When a track trolley is set down beside the rails, one end stands on feet under a sliding plate, and a pair of these pads between plate and beam must take about 100 N each, and the blow, before the slide's ball bushes do. The plate's top runs 7 mm below the beam's underside and must not touch in normal use; its two arms, 46 to 64 mm either side of the centreline, slide lengthwise and, when drawn in for carrying, end 17 mm from the beam's end. In the top of each arm, 11 mm from its tip and 55 mm off the centreline, sits an M6 countersunk screw in a recess 13.4 mm across. Each pad is held from below by two M4 countersunk screws, 10 and 25 mm from the beam's end and 60 mm off the centreline, in rain and grit; 80 a year.

The pad fills the 7 mm space except for a working gap, so its thickness sets when it comes into play. At 6.5 mm it leaves 0.5 mm: free while measuring, and closed by a small deflection of the slide when the trolley is put down.

Acetal is the choice because the anodised plate may rub along it, wet or dirty, without being scored. It is milled from plate, sliding face first, since a mould would not pay for 80 a year.

A plan of 31 × 22 mm surrounds both screws. With the plate drawn in, about 15 × 15 mm of arm still faces it. Screw recesses in pad and plate take most of that, but on the quarter that is left 100 N gives under 2 MPa. The countersinks are 1 mm wider than the screw heads, which sets the heads 0.5 mm below the face, out of the plate's way. A 1 mm chamfer round that face keeps the plate's edge from catching.

CAD program (build123d, mm):

```python
"""Skid, drawn upside down with its seat on z = 0. The origin is midway between its screws, 17.5 from the beam's end and 60 off the centreline; the screws' heads sink below the face that the slide plate meets."""

from build123d import *

CLEAR = {3: 3.4, 4: 4.5, 5: 5.5, 6: 6.6, 8: 9}
SINK = 2.24  # head of an ISO 10642 screw, in diameters
LEAD_IN = 0.5
WIPER_GAP = 7
SKID_L = 31
SKID_W = 22
SKID_GAP = 0.5
SKID_PITCH = 15
SKID_T = WIPER_GAP - SKID_GAP
SIDES = (-1, 1)


def revolved(*outline):
    """A solid of revolution about z from (radius, z) corners."""
    with BuildPart() as body:
        with BuildSketch(Plane.XZ):
            Polygon(*outline, align=None)
        revolve(axis=Axis.Z)
    return body.part


class PlainHole(BasePartObject):
    """A hole down from the current locations; mouth is the diameter of its countersink."""

    def __init__(self, d, depth, mouth=0):
        top = [(mouth / 2, 0), (d / 2, (d - mouth) / 2)] if mouth else [(d / 2, 0)]
        super().__init__(revolved((0, 0), *top, (d / 2, -depth), (0, -depth)), mode=Mode.SUBTRACT)


def end_edges(part, axis, end):
    """The outer edges of the first (0) or last (-1) face along an axis."""
    return part.faces().filter_by(axis).sort_by(axis)[end].outer_wire().edges()


with BuildPart() as skid:
    with BuildSketch():
        RectangleRounded(SKID_L, SKID_W, 3)
    extrude(amount=SKID_T)
    chamfer(end_edges(skid, Axis.Z, -1), 1)
    with Locations(*[(s * SKID_PITCH / 2, 0, SKID_T) for s in SIDES]):
        PlainHole(CLEAR[4], SKID_T, SINK * 4 + 2 * LEAD_IN)

result = skid.part
```
